- 720 a year, for the ball joints of a six-strut positioning stage.
- Job: fix the centre of a Ø4 mm titanium ball, coated with molybdenum disulphide, while it swings about 7° each way.
- Datum: the ball's centre. The seat goes into a blind Ø7 mm pocket in a titanium plate, whose floor is 3.1 mm below the centre and whose mouth is 1 mm above it.
- A ring starting 1 mm above the centre presses the ball down with about 18 N. The strut can add 13 N.
- Half the balls carry a loose cross pin through their centre, Ø1 × 6.8 mm. The seat must stop this pin turning about the pocket's axis, yet let it tilt with the ball.
- A worn seat must come out from the pocket's open side.
- Works from 4 K to 300 K and down to 1e-9 mbar, without grease, magnetic material or trapped gas.

A 90° cone centres the ball without play and touches it on a circle 2 × sin 45° = 1.41 mm below its centre. Phosphor bronze is non-magnetic and does not gall against titanium as bare titanium would.

The seat is turned to Ø7.04 for the Ø7 pocket. Bronze shrinks more than titanium, but an estimated 0.012 mm of the 0.04 mm interference is lost at 4 K, so it stays tight. Pressing distorts the cone, so it is lapped to a master ball afterwards.

A slot 1.15 mm wide guides the pin; pressing closes it by an estimated 0.06 mm. Its floor is 1.3 mm below centre, just above the contact circle. At 7° the pin's end dips 3.4 × sin 7° + 0.5 = 0.9 mm, so it stays free. The pocket wall keeps the pin in.

A 1 mm wide nick vents the space under the ball. An M2.5 thread through the bottom takes a screw that pushes on the pocket floor and jacks the seat out.

The model, in CadQuery:

```python
"""Ball seat. Its cone is lapped round to a master ball after it is pressed in."""

from math import cos, radians, tan
import cadquery as cq

BALL_D = 4
SEAT_D, SEAT_BORE, SEAT_THREAD, SEAT_Z = 7, 5.2, 2.5, (-3.1, 0.6)  # an M2.5 screw jacks a worn seat out
PIN_D = 1
PIN_SLOT_Z = -1.3
NICK_Z = -2.1
PIN_SLOT_W = 1.15  # closes by about 0.06 as the seat is pressed in
EDGE = 0.2
PRESS = 0.04  # bronze in titanium; 0.012 of it is lost at 4 K
ON_FLOOR = (True, True, False)


def section(*points):
    """Half section of a round piece, from (diameter, z) points."""
    return cq.Workplane("XZ").polyline([(d / 2, z) for d, z in points]).close()


def press_fit(d, low, high):
    """Section points of a seat that is pressed into a hole of d, chamfered end first."""
    tight = d + PRESS
    return (tight - EDGE, low), (tight, low + 2 * EDGE), (tight, high)


def cone_d(half_angle, z):
    """Diameter, z from the ball's centre, of a cone that touches the ball."""
    return BALL_D / cos(radians(half_angle)) - 2 * z * tan(radians(half_angle))


def cone_z(half_angle, d):
    return (cone_d(half_angle, 0) - d) / 2 / tan(radians(half_angle))


SEAT_INSIDE = [(SEAT_BORE + 2 * EDGE, SEAT_Z[1]), (SEAT_BORE, 0), (SEAT_BORE, -cone_z(45, SEAT_BORE)), (SEAT_THREAD, -cone_z(45, SEAT_THREAD))]

seat = section(*SEAT_INSIDE, (SEAT_THREAD, SEAT_Z[0]), *press_fit(SEAT_D, *SEAT_Z)).revolve(360, (0, 0, 0), (0, 1, 0))

# guides the torque pin
seat = seat.cut(
    cq.Workplane("XY", origin=(0, 0, PIN_SLOT_Z)).box(2 * SEAT_D, PIN_SLOT_W, SEAT_D, centered=ON_FLOOR)
)

# vents the room under the ball
seat = seat.cut(cq.Workplane("XY", origin=(0, 0, NICK_Z)).slot2D(BALL_D, PIN_D).extrude(SEAT_D))

result = seat
```
